- Front housing of a duct robot's brush head. It carries a camera and two lamps that light and watch the brushed surface.
- Datum: centre of the nose's flat back; forward and up are positive.
- It closes a head 70 wide and 52 high, corners 2, with a 1.5 gear cover in between. M3 threads lie behind the cover at x 0, z 20.5 and x ±29, z -21.
- The arm mostly works raised 39°; the lamps must then look straight ahead.
- Lamps: heads 18 across, M10 stems 10 long, nuts 14 across flats that no spanner can reach.
- Camera bracket: two M3 screws 11 apart; the camera's cable passes an 8 hole 17 above them.
- Bearing caps, 44 across, centred 19.5 behind the datum, overhang both sides; the nose slides in between them.
- Brush hubs turn 40 each side of centre.
- Light, since it hangs far out; knocks against duct seams.
- 200 a year.

The nose is a light shell with a slanted face and bosses inside. PA12 printing makes that in one piece without a mould, and nylon takes knocks.

The outline is 70 x 52 mm, 5 mm clear of each hub, and 37 mm deep, with 2.5 mm walls. The front face leans back underneath by 39°, so it stands upright when the arm is raised by that angle.

The lamps sit 25 mm each side of centre. That puts their nuts 0.5 mm from the side walls, which stop them turning, so the lamps are screwed in from outside. The camera bracket's screws go into heat-set inserts, because threads in printed nylon wear out. Each insert has an 8.5 mm boss.

Three square bosses carry the fixing screws, with counterbores for their heads. The back is open, for plugging in the leads. Where the bearing caps overhang, the sides are relieved by 0.5 mm.

CAD program (build123d, mm):

```python
"""Nose. A shell, open at the back, with bosses for inserts and screws.

The origin is the centre of the flat back; forward is -y, up is +z.
"""

import math
from build123d import *

CLEAR = {3: 3.4, 4: 4.5, 5: 5.5, 6: 6.4, 10: 10.3}
HEAD_W = 70
HEAD_H = 52
HEAD_CORNER = 2
HEAD_FRONT = 18
COVER_T = 1.5
NOSE_SCREWS = [(0, 20.5), (29, -21), (-29, -21)]
NOSE_SEATS, NOSE_SINK = [23, 4, 4], 6.2  # length under each screw's head, and its counterbore
LID_D = 44
LID_RELIEF = 0.5  # in the nose's sides, which go in between the bearing caps' rims
NOSE_L, NOSE_LAND, NOSE_SLANT = 37, 3, 39
NOSE_WALL, SCREW_BOSS = 2.5, 9.5
HEAD_LAMPS = [(25, 42), (-25, 42)]  # on the slanted face, from its lower edge
FACE_SCREWS, FACE_WAY, FACE_WAY_D = [(5.5, 11), (-5.5, 11)], 28, 8
INSERT, INSERT_HOLE, INSERT_BOSS = (4, 4), 5.5, (8.5, 7)  # M3 heat-set insert: diameter and length, its hole's depth, its boss
DOWN = (Align.CENTER, Align.CENTER, Align.MAX)


def sind(a):
    return math.sin(math.radians(a))


def cosd(a):
    return math.cos(math.radians(a))


def seat(at, z_dir, x_dir=None):
    """A place whose z points along z_dir."""
    return Plane(at, x_dir=x_dir, z_dir=z_dir).location


NOSE_FACE = seat((0, -NOSE_LAND, -HEAD_H / 2), (0, -cosd(NOSE_SLANT), -sind(NOSE_SLANT)), (1, 0, 0))
HEAD_SIDES = [seat((s * HEAD_W / 2, 0, 0), (s, 0, 0), (0, 1, 0)) for s in (1, -1)]

with BuildPart(mode=Mode.PRIVATE) as room:
    with BuildSketch(Plane.XZ):
        RectangleRounded(HEAD_W - 2 * NOSE_WALL, HEAD_H - 2 * NOSE_WALL, 1)
        with Locations(*NOSE_SCREWS):
            RectangleRounded(SCREW_BOSS, SCREW_BOSS, 1, mode=Mode.SUBTRACT)
    extrude(amount=NOSE_L - NOSE_WALL)
    split(bisect_by=Plane(NOSE_FACE).offset(-NOSE_WALL), keep=Keep.BOTTOM)
    with Locations(NOSE_FACE), Locations(*FACE_SCREWS):
        Cylinder(INSERT_BOSS[0] / 2, INSERT_BOSS[1], align=DOWN, mode=Mode.SUBTRACT)
with BuildPart() as nose:
    with BuildSketch(Plane.XZ):
        RectangleRounded(HEAD_W, HEAD_H, HEAD_CORNER)
    extrude(amount=NOSE_L)
    split(bisect_by=Plane(NOSE_FACE), keep=Keep.BOTTOM)
    add(room.part, mode=Mode.SUBTRACT)
    with Locations((0, HEAD_FRONT + COVER_T, 0)), Locations(*HEAD_SIDES):
        Hole(LID_D / 2 + LID_RELIEF, LID_RELIEF)
    for at, under_head in zip(NOSE_SCREWS, NOSE_SEATS):
        with Locations(Plane.XZ.offset(NOSE_L)), Locations(at):
            CounterBoreHole(CLEAR[3] / 2, NOSE_SINK / 2, NOSE_L - under_head, NOSE_L)
    with Locations(NOSE_FACE):
        with Locations(*HEAD_LAMPS):
            Hole(CLEAR[10] / 2, NOSE_WALL)
        with Locations(*FACE_SCREWS):
            Hole(INSERT[0] / 2, INSERT_HOLE)
        with Locations((0, FACE_WAY)):
            Hole(FACE_WAY_D / 2, NOSE_WALL)

result = nose.part
```
